This part joins hip and knee of an exoskeleton's leg beside the thigh, and sets the leg to its wearer. Datum: hip axis, Y up, X forward, in mm.

- Hip link, a flat tongue: M5 screws at Y −100 and −145, 5 mm spring pins at −110 and −135.
- Knee module, flat: M5 screws 135, 150 and 180 above the knee axis; 5 mm dowels at 112.5 and 142.5.
- Hip to knee 385 to 460, in steps of 15, changed without fitting.
- An electronics box, 56 × 66, on M3 screws at (−31, −198) and (−71, −198). The knee module, 26 wide at its top, must pass it at the shortest setting.
- Loads: 166 N m in the leg's plane at the knee end. The thigh pad pushes 250 N fore and aft, 74 beside the part, and twists it.
- Worn, so light. 4 a year.

Both neighbours are flat, so a flat strip will do: 7075-T6 sheet, 40 × 5 mm and 263 mm long, laser-cut.

Two loads set the section. Across a screw hole, 166 N m gives 166,000 × 20 / 26,600 = 125 MPa. The pad's push twists the strip with 18.5 N m, which is 79 MPa in shear beside a hole.

Six settings of three screws need only nine holes, because the screws stand on the same 15 mm pitch as the steps. Eight dowel holes stand half a step off them, which leaves 2.2 mm of metal from hole to hole. They are reamed to 5.03 mm and held in position within 0.035 mm, so that a pair goes over the dowels. At the limits of tolerance it can still bind, which is to be tested. The hip's pin holes are plain 5 mm, since that joint stays together.

The box sits on a 20 mm high wing that reaches 78 mm back from the centre line. So it lies wholly behind the strip, and the knee module slides past. Corners of 12 mm radius lead the wing into the strip.

CAD program (FreeCAD, mm):

```python
"""Thigh strut. Drawn from the hip axis down. The row of holes at the knee sets the thigh's length; a wing behind it carries the leg's box."""

import FreeCAD as App
import Part
from FreeCAD import Vector

CLEAR = {3: 3.4, 4: 4.5, 5: 5.5, 6: 6.6}
LINK_PIN = 5
STRUT_PLAY = 0.03  # of a strut on its dowels
HOLE_PITCH = 15  # of the rows by which a leg is fitted to its wearer
TONGUE_HOLES, TONGUE_PINS = [-100, -145], [-110, -135]
KNEE_STRUT_SCREWS, KNEE_DOWELS, BRACKET_SCREW_Y = [135, 150], [112.5, 142.5], 180
HIP_Z = 925
KNEE_Z = 495
THIGH_STRUT_W, THIGH_STRUT_T = 40, 5
THIGH = HIP_Z - KNEE_Z
STRUT_CORNER = 6
STRUT_ROOT = 12
THIGH_STRUT_TOP, THIGH_STRUT_END = -92, 75
LEG_BOX_AT, LEG_BOX_WING = (-51, -198), (78, 20)  # behind the strut, so that the knee slides past it
THIGH_STEPS = (3, 2)
BOX_SCREWS = [(-20, 0), (20, 0)]


def upright_edges(shape):
    return [e for e in shape.Edges if e.BoundBox.ZLength > THIGH_STRUT_T / 2]


def is_hollow(edge):
    """The corners between strut and wing, that a cutter leaves round."""
    c = edge.CenterOfMass
    return abs(c.x + THIGH_STRUT_W / 2) < 0.01 and abs(abs(c.y - LEG_BOX_AT[1]) - LEG_BOX_WING[1] / 2) < 0.01


def through(diameter, x, y):
    return Part.makeCylinder(diameter / 2, 400, Vector(x, y, -200))


def hole_row(screws, steps):
    """The holes that these screws take when they are moved so many steps up and down."""
    return sorted({y + HOLE_PITCH * k for y in screws for k in range(-steps[1], steps[0] + 1)})


THIGH_HOLES = TONGUE_HOLES + hole_row([y - THIGH for y in (*KNEE_STRUT_SCREWS, BRACKET_SCREW_Y)], THIGH_STEPS)
THIGH_DOWEL_HOLES = hole_row([y - THIGH for y in KNEE_DOWELS], THIGH_STEPS)
LEG_BOX_SCREWS = [(LEG_BOX_AT[0] + x, LEG_BOX_AT[1] + y) for x, y in BOX_SCREWS]

bottom = THIGH_STRUT_END - THIGH
strut = Part.makeBox(THIGH_STRUT_W, THIGH_STRUT_TOP - bottom, THIGH_STRUT_T, Vector(-THIGH_STRUT_W / 2, bottom, 0))
wing = Part.makeBox(*LEG_BOX_WING, THIGH_STRUT_T, Vector(-LEG_BOX_WING[0], LEG_BOX_AT[1] - LEG_BOX_WING[1] / 2, 0))
strut = strut.fuse(wing).removeSplitter()
strut = strut.makeFillet(STRUT_CORNER, [e for e in upright_edges(strut) if not is_hollow(e)])
strut = strut.makeFillet(STRUT_ROOT, [e for e in upright_edges(strut) if is_hollow(e)])

holes = []
for diameter, heights in ((CLEAR[5], THIGH_HOLES), (LINK_PIN + STRUT_PLAY, THIGH_DOWEL_HOLES), (LINK_PIN, TONGUE_PINS)):
    holes += [through(diameter, 0, y) for y in heights]
holes += [through(3, x, y) for x, y in LEG_BOX_SCREWS]

result = strut.cut(holes)
Part.show(result)
```
